Half a million of these contacts are needed a year, five for each outdoor car charger. Each receives one 6 mm pin of the driver's Type 2 plug and carries 32 A for hours.

Distances count from a step inside the insulating socket body.

- **In front of the step:** a bore 25.4 mm long, 9.6 mm wide at the step and 9.1 mm at its far end, where the plug's pin comes in.
- **Behind the step:** a pocket 11.4 mm wide and 4 mm deep. It holds a 9 x 1.5 O-ring that must keep rain out of the electronics.
- **Retainer:** closes the pocket with a plate 2.5 mm thick. Its hole is 8.1 mm wide with a flat 3.25 mm from the axis.
- **Cable:** a ring lug 1 mm thick, with a 1 mm washer and an M4 x 8 screw, behind the retainer. Tightening it must not turn the contact.
- **Plug force:** up to 100 N along the axis, taken by five such contacts, so 20 N here.

The contact has to spring, conduct, seal and hold a cable lug. Turned from brass bar and silvered, one piece does all four.

Two crossing slits, 20 mm deep, make four fingers. Only a land near the tips, bored to 5.75 mm, touches the 6 mm pin. Behind it the bore widens to 6.2 mm and clears the pin. Each finger is pushed out by 0.125 mm and presses with 3 x 97,000 x 0.69 x 0.125 / 17³ = about 5 N. At friction 0.3 the pin slides with 4 x 5 x 0.3 = 6 N.

The fingers are 1 mm thick and keep about 20 mm² between the slits, or 1.6 A/mm².

An 11 mm collar rests on the body's step and takes the pull of the plug. Behind it a 9 mm seat carries the O-ring, whose 1.5 mm cord has 1.2 mm of room. The shoulder at the end of that seat bears on the retainer when a plug is pushed in.

The tail is tapped M4, and its flat fits the retainer's hole, so the screw cannot turn the sleeve.

CAD program (CadQuery, mm):

```python
"""Power sleeve. z = 0 is at the fingers' tips and the tail points to -z; the collar meets the body's step at z = -25."""

from math import radians, tan
import cadquery as cq

DRILL_POINT = 118
POWER_SLEEVE = dict(tube=13.8, pin=6, d=8.2, bore=5.75, relief=6.2, slit=20, collar=11, seal=9, barrel=7.6, hole=(3.3, 8.5, 4, 7.2), flat=3)
SLEEVE_L = 35
COLLAR_AT = 25
COLLAR_L = 1.5
BORE_L = 22
SAW_W = 0.6
LAND = 3
RELIEF_END = 21.5
SEAL_END = 28.8


def slope(angle):
    return tan(radians(angle))


def turned(*profile):
    """Revolves (radius, z) corners about z."""
    return cq.Workplane("XZ").polyline(profile).close().revolve(360, (0, 0, 0), (0, 1, 0))


def drilled(d, depth, thread=0, tapped=0):
    """A blind hole down from z = 0 with the drill's point, and its thread."""
    mouth = [(d / 2, -tapped), (thread / 2, -tapped), (thread / 2, 0)] if thread else [(d / 2, 0)]
    return turned((0, 0), (0, -depth - d / 2 * slope(90 - DRILL_POINT / 2)), (d / 2, -depth), *mouth)


def sleeve_profile(size):
    r, collar, seal, barrel = (size[key] / 2 for key in ("d", "collar", "seal", "barrel"))
    return [(r - 0.3, 0), (r, -0.3), (r, -COLLAR_AT), (collar, -COLLAR_AT), (collar, -COLLAR_AT - COLLAR_L),
            (seal, -COLLAR_AT - COLLAR_L), (seal, -SEAL_END), (barrel, -SEAL_END), (barrel, 0.2 - SLEEVE_L), (barrel - 0.2, -SLEEVE_L)]


size = POWER_SLEEVE

relief = cq.Workplane("XY", origin=(0, 0, -LAND)).circle(size["relief"] / 2).extrude(LAND - RELIEF_END)
mouth = turned((0, 0), (0, -size["bore"] / 2 - 0.4), (size["bore"] / 2 + 0.4, 0))
hole = drilled(*size["hole"]).rotate((0, 0, 0), (1, 0, 0), 180).translate((0, 0, -SLEEVE_L))
saw = cq.Workplane("XY").box(2 * size["d"], SAW_W, 2 * size["slit"])
flat = (
    cq.Workplane("XY", origin=(0, 0, -SEAL_END))
    .center(0, size["flat"] + 2)
    .rect(10, 4)
    .extrude(SEAL_END - SLEEVE_L)
)

result = (
    turned((0, 0), *sleeve_profile(size), (0, -SLEEVE_L))
    .cut(drilled(size["bore"], BORE_L))
    .cut(relief)
    .cut(mouth)
    .cut(hole)
    .cut(saw)
    .cut(saw.rotate((0, 0, 0), (0, 0, 1), 90))
    .cut(flat)
)
```
